- Pressure chamber of a dosing syringe in a plate washer; 1,500 a year. It stands on the wet side of an upright wall.
- Datum: the plunger's horizontal axis at the wall's wet face; distances run away from the wall.
- Plunger: 11.95 mm across, its tip moving between 12 and 42 mm. It is sealed by a 12 x 2 mm O-ring.
- A guide bush enters by 5.9 mm, 15.25 mm across. Leakage leaves it through a groove at 2.9 mm and must drip out on this side.
- A plate behind the wall has two M4 threads: 12.5 mm to the rear and 8.5 mm up, and 12.5 mm to the front and 8.5 mm down.
- Inlet valve: M6 with a 6 x 1 mm O-ring, entering from the rear at 39 mm, 4 mm below the axis. The outlet valve has the same thread and points away from the wall.
- Air must leave during priming.
- If the line blocks, pressure reaches 10.7 bar.
- Contents: salt buffer and dilute disinfectant.

This is a block of 52 x 34 x 26 mm, milled from PVDF, which withstands buffer and disinfectant. Walls of more than 5 mm around the bore would sink if moulded.

The 13 mm bore leaves 0.5 mm around the plunger, so they don't rub. The bore ends at 43 mm, 1 mm past the tip, to keep little dead volume.

The mouth is widened to 15.3 mm for 8.7 mm. This centres the barrel on the bush and squeezes the O-ring to 1.68 mm, or 16%. The wall there is 5.35 mm, thick for its bore, so the stress is highest at the inner surface: 1.07 x (26² + 15.3²) / (26² - 15.3²) = 2.2 MPa. PVDF yields at about 50 MPa.

The outlet passage lies level with the top of the bore, where air collects, and the inlet passage with the bottom. The end wall is 9 mm thick to hold the outlet's thread. Both long screws pass right through the block, the rear one above the inlet. A 2.5 mm hole under the bush's groove lets leakage drip out.

CAD program (FreeCAD, mm):

```python
"""Syringe barrel.

The origin is on the plunger's axis, 10 mm behind the wall's wet face, which is x = -10.
x runs toward the wall, y to the rear, z up.
"""

import FreeCAD as App
import Part
from FreeCAD import Vector

DOWN = Vector(0, 0, -1)
LEFT = Vector(-1, 0, 0)
RIGHT = Vector(1, 0, 0)
AFT = Vector(0, 1, 0)
CLEAR = {3: 3.4, 4: 4.5}  # clearance holes
T = 2
PORT_SEAT = (8.5, 0.8)
HEAD_T = 8
GLAND_SPIGOT = 6
WEEP = 3
BARREL_X, BARREL = (-HEAD_T - T - 52, -HEAD_T - T), (34, 26)
BARREL_SCREWS = [(12.5, 8.5), (-12.5, -8.5)]
BORE_D, BORE_L, SEAL_D, SEAL_W = 13, 43, 15.3, 2.7  # O-ring 12 x 2, squeezed 16 %
# at the top and the bottom of the bore
OUTLET, INLET = Vector(BARREL_X[0], 0, 4), Vector(-49, BARREL[0] / 2, -4)


def holes(shape, points, out, d, depth):
    """Holes into the face that looks along out."""
    for p in points:
        shape = shape.cut(Part.makeCylinder(d / 2, depth, p - out * depth, out))
    return shape


mouth = [Vector(BARREL_X[1], 0, 0)]
length = BARREL_X[1] - BARREL_X[0]
barrel = Part.makeBox(length, BARREL[0], BARREL[1], Vector(BARREL_X[0], -BARREL[0] / 2, -BARREL[1] / 2))
barrel = holes(barrel, mouth, RIGHT, BORE_D, BORE_L)
barrel = holes(barrel, mouth, RIGHT, SEAL_D, GLAND_SPIGOT + SEAL_W)
barrel = holes(barrel, [Vector(BARREL_X[1], y, z) for y, z in BARREL_SCREWS], RIGHT, CLEAR[4], length)
# what passes the seal drips out on the wet side
barrel = holes(barrel, [Vector(BARREL_X[1] - WEEP, 0, -BARREL[1] / 2)], DOWN, 2.5, BARREL[1] / 2)
for port, out, deep in ((OUTLET, LEFT, 10), (INLET, AFT, BARREL[0] / 2 - 2)):
    barrel = holes(barrel, [port], out, *PORT_SEAT)
    barrel = holes(barrel, [port], out, 6, 7)
    barrel = holes(barrel, [port], out, 5, deep)

result = barrel
Part.show(result)
```
